Two levers swing the clamping bars of a bag gripper, 30 degrees from shut to open; we need 80 a year. Datum is the lever's level 20 mm shaft. A gear 94 mm across its teeth is clamped flat against the lever by four M8 screws on a 52 mm circle. The other lever works in the same plane on a shaft 90 mm away, on the bag's side. Down to 71 mm below the shaft, only 17 mm is free between gear and frame. The bar's root is a post 25 mm wide, 160 to 220 mm below the shaft and centred 19.85 mm toward the bag, with M8 threads 172 and 208 mm down. The bar sticks out sideways: its 310 N pinch acts 323 mm from the lever's mid-plane, and by accident 250 N may hang there too.

The pinch acts far to the side, so it twists the lever with 310 N x 323 mm = 100 N m. Thickness counts most against that, but only 17 mm is free beside the gear. I therefore cut the lever from 25 mm S235 plate by plasma and mill it to 15 mm from the hub down to 76 mm, just past the tight stretch. Below that it keeps 25 mm, about four times as stiff in twist as 15 mm would be.

The neck is 49 mm wide. The pinch puts some 33 MPa of shear on it and the accident about 44 MPa of bending, well inside the 130 MPa in shear and 225 MPa in bending at which S235 plate of 25 mm yields.

The hub has a radius of 38 mm, which leaves 14 mm to the other lever's. It is reamed for the shaft and tapped for the four M8 screws. The foot steps out toward the bag to back nearly the whole post. It is faced on both sides to 23 mm, so that the bar stands square, and has two 9 mm holes.

CAD program (CadQuery, mm):

```python
"""Jaw lever. As it hangs when shut; x points away from the bag, y points up, and z is the shaft's axis, from the middle of the lever's thickness."""

import math
import cadquery as cq

SIDES = (-1, 1)
CLEARANCE = {3: 3.4, 4: 4.5, 5: 5.5, 6: 6.6, 8: 9, 10: 11, 12: 14}
LEAD_IN = 0.5  # chamfer at the mouth of each H7 bore
SKIM = 1
PIVOT = 45
JAW_SHAFT = 20
LEVER_CIRCLE = 52
LEVER_T, LEVER_HUB, LEVER_NECK, LEVER_BLADE, LEVER_FOOT = 15, 38, 76, 25, 158  # thin beside the frame, thick below it against twisting
BAR = (25, 30, 3)
BAR_DROP = 205
FACING_T = 5.4
FACING_MESH = 1.5
CUSHION_T = 8  # sponge rubber between the bar and its ribbed facing
BAR_INSET = PIVOT - FACING_T + FACING_MESH / 2 - CUSHION_T - BAR[0] / 2
BAR_POST_SCREWS = (-3, 33)
LEVER_FOOT_T = LEVER_BLADE - 2 * SKIM
LEVER_OUTLINE = [(-18, 0, 0), (-15, -143, 10), (-32, -157, 3), (-32, -220, 3), (9, -220, 6), (36, -155, 30), (30, 0, 0)]


def rebate(a, b):
    """The box between two opposite corners."""
    size = [abs(v - u) for u, v in zip(a, b)]
    middle = tuple((u + v) / 2 for u, v in zip(a, b))
    return cq.Workplane("XY").box(*size).translate(middle)


def lever_blank():
    plan = cq.Workplane("XY", origin=(0, 0, -LEVER_BLADE / 2))
    blade = plan.polyline([c[:2] for c in LEVER_OUTLINE]).close().extrude(LEVER_BLADE)
    for x, y, r in LEVER_OUTLINE:
        if r:
            blade = blade.edges("|Z").edges(cq.selectors.NearestToPointSelector((x, y, 0))).fillet(r)
    hub = plan.circle(LEVER_HUB).extrude(LEVER_BLADE)
    return (
        blade.union(hub)
        .edges("|Z")
        .filter(lambda e: -LEVER_HUB < e.Center().y < -1)
        .fillet(12)
    )


piece = lever_blank()
for s in SIDES:
    piece = piece.cut(rebate((-PIVOT, -LEVER_NECK, s * LEVER_T / 2), (PIVOT, PIVOT, s * LEVER_BLADE)))
    piece = piece.cut(rebate((-PIVOT, -LEVER_FOOT, s * LEVER_FOOT_T / 2), (PIVOT, -BAR_DROP - BAR[1], s * LEVER_BLADE)))

# shaft bore and the M8 threads round it
piece = (
    piece.copyWorkplane(cq.Workplane("XY", origin=(0, 0, LEVER_T / 2)))
    .pushPoints([(0, 0)])
    .cskHole(JAW_SHAFT, JAW_SHAFT + 2 * LEAD_IN, 90)
    .rarray(LEVER_CIRCLE / math.sqrt(2), LEVER_CIRCLE / math.sqrt(2), 2, 2)
    .hole(8)
)

# screws of the bar's post
piece = (
    piece.copyWorkplane(cq.Workplane("XY", origin=(0, 0, LEVER_FOOT_T / 2)))
    .pushPoints([(-BAR_INSET, z - BAR_DROP) for z in BAR_POST_SCREWS])
    .hole(CLEARANCE[8])
)

result = piece
```
